A floor scrubber's squeegee hangs on a steel arm that an electric actuator raises. Design the lugs on the arm that the actuator's pin works in, two to a machine, 400 a year. They stand on the arm's flat top face, 20.6 mm apart, with the actuator's 20 mm wide eye between them. The pin is 6 mm across. In lifting, it must bear 65 mm above that face. Once the squeegee is on the floor the pin must be free to run 45 mm down from there without pushing, so that the blades follow the floor. The eye reaches 10 mm past the pin and mustn't touch the arm. If something jams, the actuator pulls with 1,500 N. Dirty water and grit are always present.

Lifting by the top and floating below calls for a slot. I cut it straight into the lug, which saves a separate link and its second pin.

The slot is 6.6 mm wide, so grit doesn't bind a 6 mm pin, and 45 mm long between the centres of its ends. Its lower end lies 20 mm above the arm, which leaves 10 mm under the eye. The lug is 24 mm wide with a round top, so 8.7 mm of steel stands on each side of the slot and above it.

In a jam each lug takes 750 N. The pin presses its slot with 750 / (6 × 4.76) = 26 MPa, and the two strips beside the slot carry 9 MPa. Laser-cut 4.76 mm S235 is ample, welds straight to the arm and is powder-coated with it.

The part in build123d (millimetres):

```python
"""Float lug. The actuator lifts by the slot's top; run out, it leaves the squeegee free to follow the floor."""

from build123d import *

MID = 4.76
LUG_H = 20
LUG_R = 12
PIN_D = 6
FLOAT_SLOT = 45


def outline(points, radius=0, plane=Plane.XY):
    with BuildSketch() as shape:
        with BuildLine():
            Polyline(*points, close=True)
        make_face()
        if radius:
            fillet(shape.vertices(), radius)
    face = shape.face()
    return plane * (face if face.normal_at().Z > 0 else -face)


def lug(height, radius, hole, thickness, foot=None, tabs=()):
    """A round-ended lug whose hole is the origin and whose foot lies height below it."""
    with BuildPart() as piece:
        with BuildSketch():
            add(outline([(-(foot or radius), -height), (foot or radius, -height), (radius, 0), (-radius, 0)]))
            for (x0, x1), (y0, y1) in tabs:
                add(outline([(x0, y0), (x1, y0), (x1, y1), (x0, y1)]))
            Circle(radius)
            Circle(hole / 2, mode=Mode.SUBTRACT)
        extrude(amount=thickness)
    return piece.part


with BuildPart() as piece:
    add(lug(LUG_H + FLOAT_SLOT, LUG_R, PIN_D, MID))
    with BuildSketch():
        with Locations((0, -FLOAT_SLOT / 2)):
            SlotCenterToCenter(FLOAT_SLOT, PIN_D + 0.6, rotation=90)
    extrude(amount=MID, mode=Mode.SUBTRACT)

result = piece.part
```
